The work table of a benchtop marking machine carries the part to be marked and, at its right rear, a column. Datum: x and y from the table's middle, z from the bench.
- Deck top at z 76; at most 420 x 330 mm.
- Seven slots along x for 8 mm T-slot nuts (body 16 wide, 7 high), every 40 mm from y −105 to 135.
- Four M8 nuts at x 54 and 190, y 55 and 135 hold the column; each may pull 500 N.
- 500 N anywhere on the deck.
- A plate closes each end. Its M8 screws enter 15 mm at (y, z): (−138, 63), (−45, 66.5), (35, 66.5), (115, 66.5), (−128, 20), (7, 20), (142, 20).
- Rubber feet, 3 mm high, with M4 studs 5 long, at x ±170, y −128 and 145.
- Users line parts up by eye along x.
- Oil and chips; 1,000 a year.

Everything but the feet runs along x, so one extrusion in 6063-T6, sawn to 396 mm, gives slots, ribs and screw ports together. The ports come out at 6.8 mm, ready for the M8 tap, which saves drilling fourteen deep holes.

Each slot has an 8.2 mm mouth, 4.5 mm lips and a 17 mm chamber, and is 15 mm deep. That leaves a 7 mm floor. With 500 N in the middle of the 154 mm front span, shared by 100 mm of length, the floor sees 19.3 N m / 817 mm³ = 24 MPa.

A curved nose, a middle rib and a rear wall carry the deck; the rib and the wall are 5 mm thick. Hollows between some slots save metal. Toes at the front and rear walls give the feet's studs 5 mm of thread.

Fine grooves, 1 mm wide, run midway between the slots as sighting lines. The piece is anodised black.

CAD program (CadQuery, mm):

```python
"""Table."""

import math

import cadquery as cq

pitches = {2: 0.4, 3: 0.5, 4: 0.7, 5: 0.8, 6: 1, 8: 1.25}
table_length, table_top, table_back, table_under = 396, 76, 155, 1
deck_under, table_wall, foot_seat = 54, 5, 3
nose_line = [(-141, table_under), (-144, 20), (-150, 37), (-153.7, 47), (-155, 56), (-149.1, 70.1), (-135, table_top)]
slot_pitch, slot_mouth, slot_lip, slot_width, slot_depth = 40, 8.2, 4.5, 17, 15  # T-slot 8, for M8 slot nuts
slot_ys = [-105 + slot_pitch * k for k in range(7)]
deck_ports = [(y + slot_pitch / 2, 66.5) for y in slot_ys[1::2]] + [(-138, 63)]
leg_ports = [(-128, 20), (7, 20), (142, 20)]
table_ports = deck_ports + leg_ports
port_m, port_depth, port_boss = 8, 18, 7.5
port_d = 6.8  # extruded at the tap drill's size
sighting_line, nose_grooves, nose_groove = 1, [(10, 3.5), (33, 0.8), (45, 3.5)], 0.6  # width; height and width of each; depth
foot_spots, foot_stud = [(x, y) for x in (-170, 170) for y in (-128, 145)], 5


def section_plane(x=-table_length / 2):
    return cq.Workplane("YZ", origin=(x, 0, 0))


def pilot_depth(m, depth):
    return depth + 2 * pitches[m]


def tapped(spots, z, m, depth):
    """A blind thread, with the tap drill's hole under it."""
    mouth = cq.Workplane("XY", origin=(0, 0, z)).pushPoints(spots)
    thread = mouth.circle(m / 2).extrude(depth)
    pilot = (
        cq.Workplane("XY", origin=(0, 0, z))
        .pushPoints(spots)
        .circle((m - pitches[m]) / 2)
        .extrude(pilot_depth(m, depth))
    )
    return thread.union(pilot)


def bar(corners):
    """A full-length bar from corners (y, z) or (y, z, radius), the first one sharp."""
    points = [cq.Vector(*c[:2]) for c in corners]
    profile = section_plane().moveTo(points[0].x, points[0].y)
    for k in range(1, len(corners)):
        corner = points[k]
        if len(corners[k]) == 2:
            profile = profile.lineTo(corner.x, corner.y)
            continue
        before = (points[k - 1] - corner).normalized()
        after = (points[(k + 1) % len(points)] - corner).normalized()
        setback = corners[k][2] / math.tan(before.getAngle(after) / 2)
        start, end = corner + before * setback, corner + after * setback
        profile = profile.lineTo(start.x, start.y).tangentArcPoint((end.x, end.y), relative=False)
    return profile.close().extrude(table_length)


def rounds(spots, d):
    return section_plane().pushPoints(spots).circle(d / 2).extrude(table_length)


def rects(spots, width, height):
    return section_plane().pushPoints(spots).rect(width, height).extrude(table_length)


def table_outline():
    return (
        section_plane()
        .moveTo(*nose_line[0])
        .threePointArc(nose_line[1], nose_line[2])
        .threePointArc(nose_line[3], nose_line[4])
        .threePointArc(nose_line[5], nose_line[6])
        .lineTo(table_back, table_top)
        .lineTo(table_back, table_under)
        .close()
        .extrude(table_length)
    )


def table_extrusion():
    """The extrusion: a slotted deck on a nose, a middle rib and a rear wall."""
    front, middle, rear = (y for y, z in leg_ports)
    toe, half, back = foot_seat + table_wall, table_wall / 2, table_back - table_wall
    deck_middle = (table_top + deck_under) / 2
    body = (
        table_outline()
        .cut(bar([(-136, 0), (-136, foot_seat), (table_back + 1, foot_seat), (table_back + 1, 0)]))
        .cut(bar([(front + 8, 0), (front + 8, toe), (-136, toe, 2), (-140, 24, 20), (-149, deck_under, 4), (middle - half, deck_under, 4), (middle - half, toe, 2), (middle - 8, toe), (middle - 8, 0)]))
        .cut(bar([(middle + 8, 0), (middle + 8, toe), (middle + half, toe, 2), (middle + half, deck_under, 4), (back, deck_under, 4), (back, toe, 2), (rear - 6, toe), (rear - 6, 0)]))
        .union(rounds(leg_ports, 2 * port_boss))
        .union(rects([(front - 6.5, leg_ports[0][1]), (rear + 5, leg_ports[2][1])], 12, 10))
        .cut(rounds(table_ports, port_d))
        .cut(rects([(y, table_top) for y in slot_ys], slot_mouth, 2 * slot_depth - 1))
        .cut(rects([(y, table_top - (slot_lip + slot_depth) / 2) for y in slot_ys], slot_width, slot_depth - slot_lip).edges("|X").fillet(0.8))
        .cut(rects([(y + slot_pitch / 2, deck_middle) for y in slot_ys[:-1:2]], 13, 12).edges("|X").fillet(2))
        .cut(rects([(-124, deck_middle)], 11, 12).edges("|X").fillet(2))
        .cut(rounds([(y + slot_pitch / 2, table_top) for y in slot_ys[:-1]], sighting_line))
    )
    groove_floor = table_outline().translate((0, nose_groove, 0))
    for z, width in nose_grooves:
        body = body.cut(bar(oblong(-160, -138, z - width / 2, z + width / 2)).cut(groove_floor))
    return body


def oblong(x0, x1, h0, h1):
    return [(x0, h0), (x1, h0), (x1, h1), (x0, h1)]


table = table_extrusion()
for x in (-table_length / 2, table_length / 2 - port_depth):
    table = table.cut(section_plane(x).pushPoints(table_ports).circle(port_m / 2).extrude(port_depth))
table = table.cut(tapped(foot_spots, foot_seat, 4, foot_stud + 1.5))

result = table
```
